- Carries 4000 A from two busbars into a pair of swinging blades, and holds their pivot.
- Datum: x from a steel seat's end face toward the blades, z up from the seat's top, y from the middle.
- Seat: 60 x 145 x 20 mm. Holes for M12 screws from below at x = 16 and 44; M10 threads in the end face at y = ±27, z = -10. It stands on two resin posts, 76 mm across the top, at x = 30, y = ±55; their rims stand out past its end face and must bear no load.
- Busbar faces: y = ±56, 18 mm holes at x = -100 and -50, z = 30 and 80, the first row 25 mm from the end.
- Blades: inner faces 52 mm apart, z = 0 to 140, from x = 55; pressed on at x = 70 with 1370 N each. They swing about x = 88, z = 70, where a 16 mm bush is pressed in; their heels sweep a 74 mm radius.
- Fault: 3 kN sideways. Joints in the current path must be few.
- 900 a year.

Every joint adds heat, so contact and terminal are one piece of copper. Cut from solid it would take a 39 kg block for a 13 kg part; at 900 a year it is forged, then milled bright and silvered.

The head is 52 mm wide, to fill the blades' gap. Behind it, the neck narrows to 36 mm, which leaves the swinging heels 8 mm on each side and still gives 5330 mm², or 0.75 A/mm². The heels also pass 14 mm in front of the web.

A relief 0.4 mm deep parts each contact face into an upper and a lower land, so that the current has two places to cross.

The web is 25 mm thick and joins two 15 mm leaves. The 82 mm between them takes the M10 bolts with 25 mm washers, which soft forged copper needs. The web's foot ends 0.5 mm above the seat's underside.

CAD program (FreeCAD, mm):

```python
"""Hinge contact."""

import math

import FreeCAD as App
import Part
from FreeCAD import Vector

post_x = 175
seat_width = 60
seat_thick = 20
seat_bolt_pitch, seat_thread = 54, 10
contact_thread, contact_screw_pitch, contact_screw_depth = 12, 28, 31
terminal_x = post_x + seat_width / 2  # the face that is bolted to the seat
terminal_thick, terminal_edge, edge_radius = 15, 1.5, 2
terminal_lift = 0.5  # its foot ends so far above the seat's underside, and leaves the posts' resin rims unloaded
terminal_hole, terminal_pitch = 18, 50  # for M16 busbar bolts, which go on heavy and conical washers too
fork_width, fork_height, fork_length, web_thick = 112, 168, 125, 25
fork_low, fork_nose, fork_corner, fork_root = 22, 134, 5, 9
fork_hole_end, fork_hole_low = 25, 50
fork_gap, fork_bevel, fork_bevel_stop = fork_width - 2 * terminal_thick, 1, 12  # the bevel of the leaves' inner edges stops short of the web
neck_width, neck_root, contact_back_x, contact_root = 36, 2, 152, 5  # the small root leaves room for the busbar bolts' washers
hinge_front_x = 98
hinge_corner = 20
land_gap, land_height, land_root = 44, 0.4, 12  # a relief parts each contact face into two lands, which share the current
blade_height = 140
blade_gap = 52
tie_x = 117
hinge_bush_d = 16
clear = {4: 4.5, 6: 6.6, 8: 9, 10: 11, 12: 13.5, 16: 17.5}
pitch = {4: 0.7, 6: 1, 8: 1.25, 10: 1.5, 12: 1.75, 16: 2}
tap_drill = {4: 3.3, 6: 5, 8: 6.8, 10: 8.5, 12: 10.2, 16: 14}
SIDES = (-1, 1)


def rounded_face(corners, radii):
    """A polygon's face, with each corner rounded to its radius; 0 leaves it sharp."""
    bends = []
    for i, (corner, radius) in enumerate(zip(corners, radii)):
        u = (corners[i - 1] - corner).normalize()
        v = (corners[(i + 1) % len(corners)] - corner).normalize()
        half = u.getAngle(v) / 2
        reach = radius / math.tan(half)
        middle = corner + (u + v).normalize() * (radius / math.sin(half) - radius)
        bends.append((corner + u * reach, middle, corner + v * reach))
    edges = []
    for i, (start, middle, end) in enumerate(bends):
        edges.append(Part.LineSegment(bends[i - 1][2], start).toShape())
        if radii[i]:
            edges.append(Part.Arc(start, middle, end).toShape())
    return Part.Face(Part.Wire(edges))


def tapped(thread, depth):
    """The room of a blind tapped hole, from z = 0 downward, with its drilled end."""
    drilled, r = depth + 3 * pitch[thread], tap_drill[thread] / 2
    down = Vector(0, 0, -1)
    room = Part.makeCylinder(thread / 2, depth, Vector(0, 0, 0), down)
    drill = Part.makeCylinder(r, drilled, Vector(0, 0, 0), down)
    tip = Part.makeCone(r, 0, 0.6 * r, Vector(0, 0, -drilled), down)
    return room.multiFuse([drill, tip]).removeSplitter()


def terminal_fork():
    """Two leaves for the busbars, and the web that joins them; it lies against the seat at x = 0."""
    corners = [(0, terminal_lift), (0, fork_height), (-web_thick, fork_height), (-fork_length, fork_nose), (-fork_length, fork_low), (-web_thick, fork_low),
               (-web_thick, terminal_lift)]
    corners = [Vector(x, 0, z - seat_thick) for x, z in corners]
    outline = rounded_face(corners, (edge_radius, edge_radius, fork_corner, fork_corner, fork_corner, fork_root, edge_radius))

    leaf = outline.translated(Vector(0, -(fork_gap + terminal_thick) / 2, 0)).extrude(Vector(0, terminal_thick / 2, 0))
    leaf = leaf.makeChamfer(fork_bevel, [e for e in leaf.Edges if abs(e.CenterOfMass.y + fork_gap / 2) < 1e-4])

    fork = outline.translated(Vector(0, -fork_width / 2, 0)).extrude(Vector(0, fork_width, 0))
    fork = fork.makeFillet(terminal_edge, [e for e in fork.Edges if abs(abs(e.CenterOfMass.y) - fork_width / 2) < 1e-4])

    x0, x1, y = -web_thick - fork_length, -web_thick, fork_gap / 2
    gap = rounded_face([Vector(x0, -y, -fork_height), Vector(x1, -y, -fork_height), Vector(x1, y, -fork_height), Vector(x0, y, -fork_height)], [neck_root] * 4)
    fork = fork.cut(gap.extrude(Vector(0, 0, 2 * fork_height)))
    fork = fork.cut(Part.makeBox(fork_length, fork_gap + 2 * fork_bevel, 2 * fork_height,
                                 Vector(x0 - fork_bevel_stop, -y - fork_bevel, -fork_height)))
    fork = fork.multiFuse([leaf, leaf.mirror(Vector(0, 0, 0), Vector(0, 1, 0))]).removeSplitter()

    for i in range(2):
        for j in range(2):
            x = fork_hole_end - fork_length + i * terminal_pitch
            z = fork_hole_low - seat_thick + j * terminal_pitch
            fork = fork.cut(Part.makeCylinder(terminal_hole / 2, fork_width, Vector(x, -fork_width / 2, z), Vector(0, 1, 0)))
    for side in SIDES:
        fork = fork.cut(Part.makeCylinder(clear[seat_thread] / 2, web_thick, Vector(0, side * seat_bolt_pitch / 2, -seat_thick / 2), Vector(-1, 0, 0)))
    return fork


def fixed_contact(front_x, height):
    """Neck and contact head, standing on z = 0; x runs from the terminal's face toward the blade."""
    back, front, flange = terminal_x - contact_back_x, terminal_x - front_x, neck_width / 2 + neck_root + 1
    half = [(-terminal_thick / 2, -flange), (0, -flange), (0, -neck_width / 2), (back, -neck_width / 2), (back, -blade_gap / 2), (front, -blade_gap / 2)]
    radii = [0, 0, neck_root, contact_root, 0, 0]
    plan = rounded_face([Vector(x, y, 0) for x, y in half] + [Vector(x, -y, 0) for x, y in half[::-1]], radii + radii[::-1])
    contact = plan.extrude(Vector(0, 0, height))
    contact = contact.makeFillet(edge_radius, [e for e in contact.Edges
                                               if abs(e.CenterOfMass.z - height) < 1e-4 and -1 < e.CenterOfMass.x < back + 1])
    room = tapped(contact_thread, contact_screw_depth).rotated(Vector(0, 0, 0), Vector(1, 0, 0), 180)
    for side in SIDES:
        contact = contact.cut(room.translated(Vector(terminal_x - post_x + side * contact_screw_pitch / 2, 0, 0)))
    return contact


def land_reliefs():
    """The hollows between the lands, in a section across a contact's head."""
    low, high = (blade_height - land_gap) / 2, (blade_height + land_gap) / 2
    reliefs = []
    for side in SIDES:
        y = side * (blade_gap / 2 + land_root - land_height)
        a, b = Vector(0, y - land_root, low), Vector(0, y - land_root, high)
        c, d = Vector(0, y + land_root, high), Vector(0, y + land_root, low)
        reliefs.append(Part.Face(Part.Wire([
            Part.LineSegment(a, b).toShape(),
            Part.Arc(b, Vector(0, y, high + land_root), c).toShape(),
            Part.LineSegment(c, d).toShape(),
            Part.Arc(d, Vector(0, y, low - land_root), a).toShape(),
        ])))
    return reliefs


height, fork = fork_height - seat_thick, terminal_fork()
x, y = terminal_x - hinge_front_x, blade_gap / 2
contact = rounded_face([Vector(-x, -y, 0), Vector(x, -y, 0), Vector(x, -y, height), Vector(-x, -y, height)], [hinge_corner] * 4)
contact = contact.extrude(Vector(0, blade_gap, 0))
contact = contact.makeFillet(edge_radius, [e for e in contact.Edges if abs(abs(e.CenterOfMass.y) - blade_gap / 2) < 1e-4])
for relief in land_reliefs():
    contact = contact.cut(relief.translated(Vector(-terminal_x, 0, 0)).extrude(Vector(2 * terminal_x, 0, 0)))
contact = contact.common(fixed_contact(hinge_front_x, height))
contact = contact.fuse(fork).removeSplitter()
contact = contact.cut(Part.makeCylinder(hinge_bush_d / 2, blade_gap, Vector(terminal_x - tie_x, -blade_gap / 2, blade_height / 2), Vector(0, 1, 0)))

result = contact
Part.show(result)
```
